Design the housing that holds a 4.3 inch touch display on the upright front of a coffee grinder, 10,000 a year. The display's glass is 124 × 81.5 × 1.5 with a panel behind it, 105.5 × 67 × 4.5, centred 2 mm higher, and 0.5 mm foam tape holds it. On the panel's back stands a raised part, 66 × 34 × 5, centred on the glass, which takes the plug. From the display's centre, projected on the wall, two steel brackets offer M3 threads facing sideways at 62.4 mm left and right, 14 down and 10 out; a 38 mm spout leaves the wall 54 mm down, falling at 50 degrees, and the body ends 47 mm up. The wall is flat for 58 mm to each side, then rounds off with a 32 mm radius. Users' eyes are about 300 mm higher and 600 mm away, wet fingers press the screen, and mains wiring runs behind.

The line to the user's eyes rises at about 27 degrees, so the face leans back 25 degrees. I mould the housing in flame-retardant ABS V0, because mains wiring lies behind it, with 2.4 mm walls, and draw it square to the wall so that one core forms the inside.

The face is 130 × 88 mm. Its pocket is 2 mm deep, the glass plus its tape, so the screen lies flush and a cloth finds no step. Around it remains a frame of 3 mm at the top, 2.7 at the sides and 2.1 at the bottom. A notch in the underside clears the spout.

One sunk screw in each side reaches the brackets, which keeps the front clean. Pads inside the side walls come within 0.15 mm of the brackets, so the screws don't pull the walls in. Their holes are drilled, which saves two slides in the mould.

At its back the housing is 131.6 mm wide, so its side edges stand about 1 mm off the wall where that starts to round. I accept that gap.

The part in CadQuery (millimetres):

```python
"""Bezel. The origin lies on the wall, behind the display's centre; Y points up and Z out of the wall."""

from math import radians, tan
import cadquery as cq

SPOUT_D = 38
BEZEL_W = 130
BEZEL_R = 8
BEZEL_T = 2.4
BEZEL_FACE_H, BEZEL_OUT, BEZEL_TILT, BEZEL_BACK = 88, 26.5, 25, (-57, 40.5)
BEZEL_SLOT = (64, 11)
BEZEL_SCREW_X, BEZEL_SCREW_Y, BEZEL_SCREW_Z = 65.5, -14, 10  # one sunk in each side, into a bracket on the shell
BEZEL_SCREWS = [
    cq.Location((side * BEZEL_SCREW_X, BEZEL_SCREW_Y, BEZEL_SCREW_Z), (0, 1, 0), side * 90) for side in (-1, 1)
]
MOUNT_X = 62.4
GLASS = (124, 81.5)
GLASS_T = 1.5
SCREEN_UP = 2
LCD = (105.5, 67)
LCD_T = 4.5
TAPE_T = 0.5
FACE = cq.Location((0, 0, BEZEL_OUT), (1, 0, 0), -BEZEL_TILT)


def rounded_rect(width, height, radius, location):
    return cq.Sketch().rect(width, height).vertices().fillet(radius).moved(location)


def bezel_body(inset):
    low, high = BEZEL_BACK
    back = rounded_rect(
        BEZEL_W + 1.6 - 2 * inset, high - low - 2 * inset, BEZEL_R - inset,
        cq.Location((0, (low + high) / 2, 0)),
    )
    front = rounded_rect(
        BEZEL_W - 2 * inset, BEZEL_FACE_H - 2.5 * inset, BEZEL_R - inset,
        FACE * cq.Location((0, 0.3 * inset, -1.6 * inset)),
    )
    return cq.Workplane("XY").placeSketch(back, front).loft(ruled=True)


def bezel_pocket(size, up, radius, top, bottom):
    """A drafted pocket between two depths below the bezel's face; its walls stand square to the shell."""
    lean, draft = (bottom - top) * tan(radians(BEZEL_TILT)), 0.03 * (bottom - top)
    sections = [
        rounded_rect(
            size[0] + 2 * more, size[1] + lean + 2 * more, radius + more,
            FACE * cq.Location((0, up + shift, -depth)),
        )
        for depth, shift, more in ((top, -lean / 2, draft), (bottom, lean / 2, 0))
    ]
    return cq.Workplane("XY").placeSketch(*sections).loft(ruled=True)


def bezel_notch():
    """The slot under the bezel, and the room for the spout."""
    return (
        cq.Workplane("XZ", origin=(0, BEZEL_BACK[0], 0))
        .rect(BEZEL_SLOT[0], 2 * BEZEL_SLOT[1])
        .extrude(-14)
        .moveTo(0, 2)
        .circle(SPOUT_D / 2 + 1)
        .extrude(-14)
    )


def bezel_moulding():
    t, ledge, deep = BEZEL_T, GLASS_T + TAPE_T, GLASS_T + LCD_T + 0.3
    body = (
        bezel_body(0)
        .faces(cq.selectors.NearestToPointSelector((0, 0, BEZEL_OUT)))
        .edges()
        .fillet(1)
        .cut(bezel_body(t))
        .cut(bezel_notch())
        .union(bezel_pocket((LCD[0] + 5.2, LCD[1] + 4.8), SCREEN_UP + 0.7, 3.5, GLASS_T + 1, deep + 2))
    )

    # pads for the brackets
    height = 2 * BEZEL_OUT
    spread = 2 * height * tan(radians(0.6))
    above = cq.Workplane(cq.Plane(FACE * cq.Location((0, 0, -ledge - 1)))).rect(300, 300).extrude(100)
    pads = (
        cq.Workplane("XY", origin=(MOUNT_X + 0.9, BEZEL_SCREW_Y, 0))
        .rect(1.5, 12)
        .workplane(offset=height)
        .rect(1.5 + spread, 12 + spread)
        .loft(ruled=True)
        .mirror("YZ", union=True)
        .cut(above)
    )

    return (
        body.union(pads)
        .cut(bezel_pocket((GLASS[0] + 0.5, GLASS[1] + 0.3), 0, 6, 0, ledge))
        .cut(bezel_pocket((LCD[0] + 1, LCD[1] + 0.6), SCREEN_UP, 1.5, ledge, deep))
        .cut(bezel_pocket((72, 42), 0, 3, deep, deep + 2))
    )


def screw_hole():
    """A 3.4 mm hole with a 90 degree countersink, along Z."""
    r, head_r = 3.4 / 2, (6.72 + 1) / 2
    return (
        cq.Workplane("XZ")
        .polyline([(0, -4), (r, -4), (r, 0.5 - (head_r - r)), (head_r, 0.5), (0, 0.5)])
        .close()
        .revolve(360, (0, 0, 0), (0, 1, 0))
    )


result = bezel_moulding()
for screw in BEZEL_SCREWS:
    result = result.cut(cq.Workplane(obj=screw_hole().val().moved(screw)))
```
